When a battery cart is dead and has to be towed, someone must reach under its side and release the motor brake by hand. The brake's lever ends in a 16 mm round seat with an M10 stud, 16 mm long, pointing straight at the cart's side plate. That plate's inner face is 270 mm from the seat, and its lower edge is level with the stud. The handle extends the lever, swings 10° with a pull of about 50 N, and must be easy to find but not stick out of the cart. Two per cart, 120 a year.

A straight extension is enough, since the stud already points at the hand. I saw it from 16 mm round S235 bar, the same diameter as the lever's seat, so the joint has no step. At 235 mm long it ends 35 mm inside the side plate: within reach of fingers under the edge, and safe from passing objects.

One end is tapped M10, 24 mm deep, so the 16 mm stud can't bottom before the faces meet. The bar is weakest around that hole. There 50 N at 235 mm makes 11.8 N m, or about 35 MPa.

Red paint marks it as something to pull. Sawing, drilling, tapping and one chamfer are all the work it needs. The chamfer, 1 mm, goes on the free end: a plain saw cut would leave a sharp edge just where fingers feel for it.

CAD program (OpenSCAD, mm):

```openscad
// Release handle.

$fn = 96;

eps = 0.01;

handle_d = 16;
handle_l = 235;  // ends just behind the lower edge of the side plate
handle_tap = 24;
tap_d = 10;
chamfer = 1;  // fingers feel for this end

module handle() {
    difference() {
        rotate_extrude()
            polygon([
                [0, 0],
                [handle_d / 2, 0],
                [handle_d / 2, handle_l - chamfer],
                [handle_d / 2 - chamfer, handle_l],
                [0, handle_l]
            ]);
        translate([0, 0, -eps])
            cylinder(d = tap_d, h = handle_tap + eps);
    }
}

handle();
```
